Design the lid of an electronics box that lies in a flooded hull, 30 m down in fresh water, where the pressure is 0.3 MPa. The aluminium box is 220 × 196 mm outside, with an open room of 180 × 156. A 3 mm O-ring lies in a groove in its rim; the groove's outer edge is 97 mm from the centre along the length and 85 along the width. Eight M6 threads stand at x 0 and ±103.5, y 0 and ±91.5, without the centre. All leads enter through the box's walls. The crew must be able to take the lid off through a deck hatch to reach the plugs inside. One per machine makes 60 a year.

The water presses the lid onto its rim, so the plate's bending sets the thickness and the screws only close the seal. For a plate resting on the edges of a 180 × 156 room, the stress is about 0.36 × 0.3 × 156² / 10² = 26 MPa at 10 mm. It sags roughly 0.15 mm in the middle, and next to nothing at the O-ring.

I use 6061-T6, the same alloy as the box, so the two do not corrode each other.

With the groove in the box, the lid stays a plain plate: laser-cut to 220 × 196 with 2 mm corners, then drilled with eight 6.6 mm holes in a jig. The holes lie outside the O-ring, so the screws need no seals of their own. Nothing is fastened to the lid, and it lifts straight off. Both faces are alike, so it cannot be fitted wrong side down.

The model, in FreeCAD:

```python
"""Box lid. No lead is fastened to it, so it lifts right off for the plugs and the fuse."""

import FreeCAD as App
import Part
from FreeCAD import Vector

CLEAR = {3: 3.4, 5: 5.5, 6: 6.6, 8: 9, 10: 11, 12: 13.5, 16: 17.5}  # clearance holes, ISO 273
BOX = (220, 196, 70)
BOX_LID_T = 10
BOX_SCREW_EDGE = 6.5


def row(count, pitch):
    return [(k - (count - 1) / 2) * pitch for k in range(count)]


BOX_SCREWS = [(x, y) for x in row(3, BOX[0] / 2 - BOX_SCREW_EDGE) for y in row(3, BOX[1] / 2 - BOX_SCREW_EDGE) if x or y]

lid = Part.makeBox(BOX[0], BOX[1], BOX_LID_T, Vector(-BOX[0] / 2, -BOX[1] / 2, 0))
lid = lid.makeFillet(2, [e for e in lid.Edges if e.BoundBox.ZLength > BOX_LID_T / 2])
lid = lid.cut([Part.makeCylinder(CLEAR[6] / 2, BOX_LID_T, Vector(x, y, 0)) for x, y in BOX_SCREWS])

result = lid
Part.show(result)
```
